On a drone with folding rotor blades, this piece joins one blade to the hub: it folds 90° down about a 2 mm pin and lets the blade swing sideways about an upright M2.5 screw 13 mm outboard. From the pin's axis, the hub's slot is 8.3 mm wide, with a floor 3.5 mm below from 6.5 to 16.4 mm inboard, a wall going down from the floor's outer edge, and at 16 mm inboard a spring plunger whose 3 mm ball gives 2.5 to 6 N over 0.8 mm; the blade's root has a collar 4.9 mm high and 4.5 mm across. The open blade must stand level and stay there against 9 mN m of weight, then carry 90 N of outward pull and 5 N of lift 123 mm from the pin, outdoors, and we need 80,000 a year.

Two things must happen at the hub end, a stop at level and a click, so I give the knuckle a tail that does both. It is 7 mm high and lies on the hub's floor. Lift presses it down with about 5 × 123 / 13.4 = 46 N. A notch in its end takes the plunger's ball on a 45° flank, and 2.9 N at 15.7 mm holds 46 mN m, five times the blade's weight. Folded down, the fork's underside meets the hub's wall.

The outer end is a fork 13 mm high with a 5 mm gap, so the screw draws its cheeks 0.1 mm onto the blade's collar. The screw head is sunk, and a hexagon pocket holds the nut.

Glass-filled nylon, injection moulded, suits 80,000 a year. The mould parts on the middle plane, the tail is cored from both sides to a 2 mm web, and two slides form the screw's hole and pockets.

CAD program (CadQuery, mm):

```python
"""Knuckle. About its fold pin; the tail lies on the hub's floor and stops the blade at level, and the plunger's ball holds it there by a notch in its end."""

import math
import cadquery as cq

SIDES = (-1, 1)
DRAFT = 0.6  # degrees, on moulded walls
PRESS = 0.04  # interference of a moulded seat, on diameter
FOLD_X, LAG_X, FORK_END = 38, 51, 56
FOLD_PIN_D = 2
KNUCKLE_W = 8
FORK_H = 13
FORK_GAP = 5
FORK_ROOT = 43
TAIL_L, TAIL_H, TAIL_R, TAIL_GAP = 16, 7, 2.5, 0.1  # its end passes the plunger's face by the gap
PLUNGER_BALL = 3
PLUNGER_STROKE = 0.8
DETENT_PRELOAD = 0.1  # an open blade keeps the ball pushed in this far
LAG_D = 2.5
LAG_HEAD_D = 4.7
LAG_SEAT = 5
LAG_HOLE, LAG_NUT_AF, LAG_NUT_SEAT = LAG_D + 0.1, 5, -3.9  # ISO 10511, pressed into its pocket

PLUNGER_X = FOLD_X - TAIL_L
DETENT_X = PLUNGER_X + PLUNGER_STROKE - DETENT_PRELOAD - PLUNGER_BALL / 2  # the ball's centre

lag, end, root = LAG_X - FOLD_X, FORK_END - FOLD_X, FORK_ROOT - FOLD_X
shift = 0.1 * math.sqrt(0.5)
notch = (DETENT_X - FOLD_X - shift, shift)  # set high, so that the ball bears on its lower flank at 45 degrees

side = (
    cq.Sketch()
    .push([((end - 1.5) / 2, 0)])
    .rect(end + 1.5, FORK_H)
    .reset()
    .vertices("<X")
    .fillet(4.4)
    .reset()
    .push([(1 + TAIL_GAP - TAIL_L / 2, 0)])
    .rect(TAIL_L + 2, TAIL_H)
    .reset()
    .clean()
    .vertices("<X")
    .fillet(TAIL_R)
    .reset()
    .push([(root + end / 2, 0)])
    .rect(end, FORK_GAP, mode="s")
    .reset()
    .vertices(">X")
    .fillet(1)
    .reset()
    .push([notch])
    .circle(PLUNGER_BALL / 2 + 0.1, mode="s")
    .reset()
)
knuckle = cq.Workplane("XZ").placeSketch(side).extrude(KNUCKLE_W / 2, both=True, taper=DRAFT)

plan = (
    cq.Workplane("XY", origin=(-lag, 0, 0))
    .box(2 * (end + lag) - 0.1, KNUCKLE_W + 0.4, 2 * FORK_H)
    .edges("|Z")
    .fillet(KNUCKLE_W / 2)
)
knuckle = knuckle.intersect(plan)

for way in SIDES:  # the tail is cored from both sides
    core = (
        cq.Workplane(cq.Plane((-8, way * KNUCKLE_W / 2, 0), (1, 0, 0), (0, -way, 0)))
        .slot2D(10.4, TAIL_H - 3.4)
        .extrude(KNUCKLE_W / 2 - 1, taper=2 * DRAFT)
    )
    knuckle = knuckle.cut(core)

fold_pin = cq.Workplane("XZ").circle((FOLD_PIN_D + 0.2) / 2).extrude(KNUCKLE_W, both=True)
lag_head = cq.Workplane("XY", origin=(lag, 0, LAG_SEAT)).circle((LAG_HEAD_D + 0.2) / 2).extrude(2)
lag_hole = cq.Workplane("XY", origin=(lag, 0, -FORK_H)).circle(LAG_HOLE / 2).extrude(2 * FORK_H)
lag_nut = (
    cq.Workplane("XY", origin=(lag, 0, LAG_NUT_SEAT))
    .polygon(6, 2 * (LAG_NUT_AF - PRESS) / math.sqrt(3))
    .extrude(-3)
)

result = knuckle.cut(fold_pin).cut(lag_head).cut(lag_hole).cut(lag_nut)
```
